A toothed belt in a robot's wrist turns a right angle over two idlers that share one axle. Design the axle. It must also set the belt's tension: moving it by s along the corner's diagonal changes the belt's way by 2.8 s, and we need 2 mm each way. A fitter adjusts it from outside with a screwdriver, then locks it.

Datum is the inside of the housing's floor, z up the axle. The floor has a 4.5 mm hole for an M4 × 12 screw from below, which reaches 6.5 mm past it. Above, a 13 mm reamed bore, on the same centre line, runs from z 63 to the outside at 73.5. The idlers' bearings, 8 × 16 × 5 mm, are centred at z 8.8 and 55.2, with loose spacers under and between them. Belt loads stay below 100 N. Two per robot, 400 a year.

Both holes in the housing are fixed, so the idlers' centre has to move about them. I make the axle eccentric: its head and its screw lie 0.8 mm off the line of the bearings. Turning it shifts the idlers, and 0.8 × 2.8 gives 2.2 mm of belt each way.

It is turned from C45 bar, 7.98 mm thick, so the bearings slide on. A 10.4 mm shoulder bears on the top inner ring. The lower end stops 0.5 mm above the floor, so the M4 screw clamps bearings and spacers between shoulder and floor, and the same screw locks the setting.

The head is 12.92 mm across and turns in the reamed bore, with a slot for the screwdriver. Head and slot are milled after turning, and the off-centre thread is made in a jig. That thread leaves only 1.2 mm of metal on its thin side, so the screw needs a torque limit: 2 N m, which still clamps with about 2.5 kN.

The part in FreeCAD (millimetres):

```python
"""Idler axle. The bearings' line is the z axis, and z = 0 lies 32 mm above the housing's floor."""

import math
import FreeCAD as App
import Part
from FreeCAD import Vector

PITCH = {3: 0.5, 4: 0.7, 5: 0.8, 6: 1, 8: 1.25, 10: 1.5, 16: 2, 20: 2.5}  # ISO 261 coarse
RUN_OUT = 2.5  # pitches of core hole under a thread
LEAD_IN = 0.3
SLIP = 0.04
EASE = 0.02

BELT_PITCH, BELT_LAND, BELT_BACK = 3, 0.38, 0.85  # HTD 3M; land and back from the cords
WRIST_TEETH = 48
WRIST_R = round(WRIST_TEETH * BELT_PITCH / (2 * math.pi) - BELT_LAND, 2)  # over its teeth
WRIST_TRACK = WRIST_R + (BELT_LAND + BELT_BACK) / 2  # radius of the middle of the belt's band
ROOM_HALF = 31
AXLE_D = 8
AXLE_SHOULDER = 10.4
AXLE_ENDS = (-31.5, 41)
AXLE_HEAD = 13
AXLE_THROW = 0.8
IDLER_Z = WRIST_TRACK
SLOT_LENGTH, SLOT_WIDTH, SLOT_DEPTH = 19, 2.4, 2
TAP_SIZE, TAP_DEPTH = 4, 9


def spin(profile):
    """Revolves a closed list of (radius, height) about the z axis."""
    points = [Vector(r, 0, z) for r, z in profile]
    outline = Part.makePolygon(points + points[:1])
    return Part.Face(outline).revolve(Vector(0, 0, 0), Vector(0, 0, 1), 360)


# Shaft and shoulder, with a lead-in on each square outer corner
low, step = AXLE_ENDS[0], IDLER_Z + 2.5
shaft_r, shoulder_r = (AXLE_D - EASE) / 2, AXLE_SHOULDER / 2
shaft = spin([
    (0, low),
    (shaft_r - LEAD_IN, low),
    (shaft_r, low + LEAD_IN),
    (shaft_r, step),
    (shoulder_r - LEAD_IN, step),
    (shoulder_r, step + LEAD_IN),
    (shoulder_r, ROOM_HALF),
    (0, ROOM_HALF),
])

# Eccentric head
head = Part.makeCylinder((AXLE_HEAD - 2 * SLIP) / 2, AXLE_ENDS[1] - ROOM_HALF, Vector(AXLE_THROW, 0, ROOM_HALF))
axle = shaft.fuse(head).removeSplitter()

# Screwdriver slot across the head
slot = Part.makeBox(SLOT_LENGTH, SLOT_WIDTH, SLOT_DEPTH,
                    Vector(AXLE_THROW - SLOT_LENGTH / 2, -SLOT_WIDTH / 2, AXLE_ENDS[1] - SLOT_DEPTH))

# Tapped hole in the foot, with its core hole running on under the thread
pitch = PITCH[TAP_SIZE]
tap_r, core_r = TAP_SIZE / 2, (TAP_SIZE - pitch) / 2
tap_end = low + TAP_DEPTH
core_end = tap_end + RUN_OUT * pitch
tap = spin([(0, low), (tap_r, low), (tap_r, tap_end), (core_r, tap_end), (core_r, core_end), (0, core_end)])
tap.translate(Vector(AXLE_THROW, 0, 0))

result = axle.cut(slot).cut(tap)
Part.show(result)
```
